Keep a belt idler in the middle of a hollow column. One part is needed on each side of it, 60 a year.

- The idler turns on two 6002 bearings on a fixed 15 mm axle. The outer faces of their inner rings lie 16 mm from the column's centre; those rings are about 20 mm across.
- On each side a shim closes the column's face, 67.5 mm from the centre. The axle passes it in an upright slot 15.3 mm wide and 21.3 mm high.
- Between the two, the axle passes a 25 mm hole in the column.
- The axle is moved up or down by 3 mm to tension the belt, and the part goes with it.
- Side load from the belt is slight. Rinse water may get in.

The job is to fill 51.5 mm between a bearing's inner ring and the shim, but for 0.5 mm of play, so the part is a plain tube 51 mm long, turned from 303 stainless that needs no coating.

The full 51.5 mm would leave no play: two such tubes and the 32 mm across the bearings make 135 mm, the column's full nominal width. An extrusion this wide can come out some tenths narrower, and the tubes would then stand proud and keep the shims off its faces. With tubes of 51 mm the sum is 134 mm, so the column may be up to 1 mm narrower. In a column of nominal width the idler can shift by 0.5 mm to each side, which does the belt no harm.

Its outside diameter is settled from three sides. In the 25 mm hole, 19 mm leaves exactly the 3 mm that tensioning needs. It stays on the inner ring and off the bearing's seal. It also overlaps the 15.3 mm slot by almost 2 mm on each side, so it can't slip through.

The bore is 15.2 mm, which slides on the axle by hand. Both ends are plain and alike, so it can't be fitted the wrong way round.

The model, in CadQuery:

```python
"""Axle spacer, along z; z = 0 is its end at the bearing, 16 mm from the column's centre."""

import cadquery as cq

COLUMN = 135
FACE = COLUMN / 2
LIFT_SHAFT_D = 15
IDLER_W = 32
SPACER_BORE = LIFT_SHAFT_D + 0.2
SPACER_D = 19
SPACER_PLAY = 0.5  # at each shim, as the column may come out narrower


def make_sleeve(bore, d, length):
    """A plain tube along z, from z = 0."""
    return cq.Workplane("XY").circle(d / 2).circle(bore / 2).extrude(length)


result = make_sleeve(SPACER_BORE, SPACER_D, FACE - IDLER_W / 2 - SPACER_PLAY)
```
